The power distribution board of a spray drone lies in a plastic box that is screwed up against a flat metal plate. Rain and spray liquid run over the joint, which this part must close. Datum: the middle of the box's opening.

- Rim: 150 × 100 mm outside, corner radius 8 mm, wall 2.2 mm thick.
- Six round stops beside the rim, 9 mm across, centred at (±81, ±22) and (0, ±56) mm. They touch the plate and hold the rim 2 mm away from it.
- Six screws pass through the stops only. The box is thin, so the seal may press only lightly on the rim between them.
- It must stay in place on the plate while the box is off for service.
- One per machine, 500 a year.

A 2 mm gap that is held by stops suits a soft seal. Solid rubber would need a lot of force to take up the rim's unevenness and would bow the thin wall between screws. Closed-cell foam gives way easily and doesn't soak up water.

I start from 3 mm sheet, so the stops squeeze it by a third. An adhesive back holds it on the plate when the box comes off.

The frame is 4.1 mm wide. It overlaps the 2.2 mm wall by 1.4 mm inside, but by only 0.5 mm outside, where the stops are. With 1.4 mm there too, it would measure 152.8 × 102.8 mm and clear the six stops by only 0.1 mm, and foam that is die-cut and stuck on by hand strays further than that. It would then be pinched under a stop and hold it off the plate. So the outside is 151 × 101 mm, with corners of 8.5 mm, and the inside 142.8 × 92.8 mm. The frame clears the stops by 1 mm. Stuck on 1 mm off, it still covers 1.7 mm of the wall. No screw passes through it, so it has no holes to leak. It is a plain outline for a steel-rule die, which is cheap enough for 500 a year.

CAD program (build123d, mm):

```python
"""Hub gasket."""

import math
from build123d import *

GASKET_T = 1
HUB_BOX = (150, 100, 41)
HUB_FOAM = (4.1, 3, 2)
HUB_FOAM_OUT = 0.5  # so far the foam reaches past the rim's outside; it clears the stops by 1


def sin(degrees):
    return math.sin(math.radians(degrees))


def tan(degrees):
    return math.tan(math.radians(degrees))


def outline(corners, plane=Plane.XY):
    """A face through corners (x, y), or (x, y, radius) where the corner is round."""
    points, spans = [Vector(c[0], c[1]) for c in corners], []
    for k, (corner, here) in enumerate(zip(corners, points)):
        back, on = (points[k - 1] - here).normalized(), (points[(k + 1) % len(points)] - here).normalized()
        radius, half = corner[2] if len(corner) > 2 else 0, back.get_angle(on) / 2
        run = radius / tan(half)
        spans.append((here + back * run, here + (back + on).normalized() * (radius / sin(half) - radius) if radius else None, here + on * run))
    edges = []
    for (start, middle, end), following in zip(spans, spans[1:] + spans[:1]):
        edges += [Edge.make_three_point_arc(start, middle, end)] if middle is not None else []
        edges += [Edge.make_line(end, following[0])] if (following[0] - end).length > 1e-6 else []
    face = Face(Wire(edges))
    return plane * (face if face.normal_at().Z > 0 else -face)


def inset(corners, by, least=0.6):
    """The corners of an outline that lies so much further in; round ones keep the least radius."""
    points, out = [Vector(c[0], c[1]) for c in corners], []
    hand = math.copysign(1, sum(a.cross(b).Z for a, b in zip(points, points[1:] + points[:1])))
    for k, (corner, here) in enumerate(zip(corners, points)):
        a, b = (here - points[k - 1]).normalized(), (points[(k + 1) % len(points)] - here).normalized()
        moved = here + Vector(0, 0, hand).cross(a + b) * (by / (1 + a.dot(b)))
        radius = corner[2] if len(corner) > 2 else 0
        out.append((moved.X, moved.Y, max(radius - by * hand * math.copysign(1, a.cross(b).Z), least) if radius else 0))
    return out


def oblong(length, width, radius=0, centre=(0, 0)):
    return [(centre[0] + sx * length / 2, centre[1] + sy * width / 2, radius) for sx, sy in ((1, -1), (1, 1), (-1, 1), (-1, -1))]


def post(d, z0, z1, at=(0, 0), draft=0.0):
    """A round of diameter d at z0 that narrows toward z1."""
    plane, height = Plane((*at, z0), z_dir=(0, 0, z1 - z0)), abs(z1 - z0)
    return Solid.make_cone(d / 2, d / 2 - height * tan(draft), height, plane) if draft else Solid.make_cylinder(d / 2, height, plane)


def gasket(plan, windows, holes, thickness=GASKET_T):
    """Cut from sheet, and drawn free. holes: the diameter and place of each."""
    with BuildPart() as part:
        extrude(outline(plan), thickness)
        for window in windows:
            extrude(outline(window), thickness, mode=Mode.SUBTRACT)
        for d, at in holes:
            add(post(d, 0, thickness, at), mode=Mode.SUBTRACT)
    return part.part


HUB_GASKET = inset(oblong(*HUB_BOX[:2], 8), -HUB_FOAM_OUT), [inset(oblong(*HUB_BOX[:2], 8), HUB_FOAM[0] - HUB_FOAM_OUT)], [], HUB_FOAM[1]

result = gasket(*HUB_GASKET)
```
